Please close the open ends of a drone's landing tubes. The tube is aluminium, 10 mm outside and 8.8 mm inside, cut square. The bare edge is thin enough to scratch a table or a hand, so it must be covered, and grass and grit must stay out.

The plug goes in by thumb, without glue or tools, and has to stay put through landings and vibration, though there is no steady pull on it. The bore is free for at least 100 mm. It must not stand out sideways past the tube, since a soft sleeve is slid on over the end. Outdoor use, dry weather. 12,000 a year, for pennies each.

A soft part can be larger than its hole and still go in by thumb, so the plug is moulded in TPE and holds by its own squeeze.

The head is 10 mm across, flush with the tube, and 2.5 mm thick with a bevelled rim; it covers the whole cut edge. The shank reaches 8 mm into the bore. It is 9.2 mm across at the head, 0.4 mm over the bore. A lip of 9.4 mm, 6 mm in, grips hardest and resists working out. From there the end tapers to 8 mm to find the hole.

The shank is hollow, with a 5.6 mm core that widens to 6 mm at the open end. That lets the wall give inward during fitting, keeps it thin for moulding, and lets the core pin draw out.

The part in CadQuery (millimetres):

```python
"""Skid plug."""

import cadquery as cq

SKID_D = 10
SKID_WALL = 0.6
PLUG_HEAD, PLUG_L, PLUG_GRIP, PLUG_BARB = 2.5, 8, 0.4, 0.2


def turned(profile):
    """A solid of revolution about z from (radius, z) corners."""
    return cq.Workplane("XZ").polyline(profile).close().revolve(360, (0, 0, 0), (0, 1, 0))


r, shank = SKID_D / 2, SKID_D / 2 - SKID_WALL + PLUG_GRIP / 2

result = turned([
    (0, 0),
    (shank - 1.8, 0),
    (shank - 1.6, -PLUG_L),
    (shank - 0.6, -PLUG_L),
    (shank - 0.1 + PLUG_BARB, 2 - PLUG_L),
    (shank - 0.1, 2.4 - PLUG_L),
    (shank, 0),
    (r, 0),
    (r - 0.1, PLUG_HEAD - 0.6),
    (r - 0.7, PLUG_HEAD),
    (0, PLUG_HEAD),
])
```
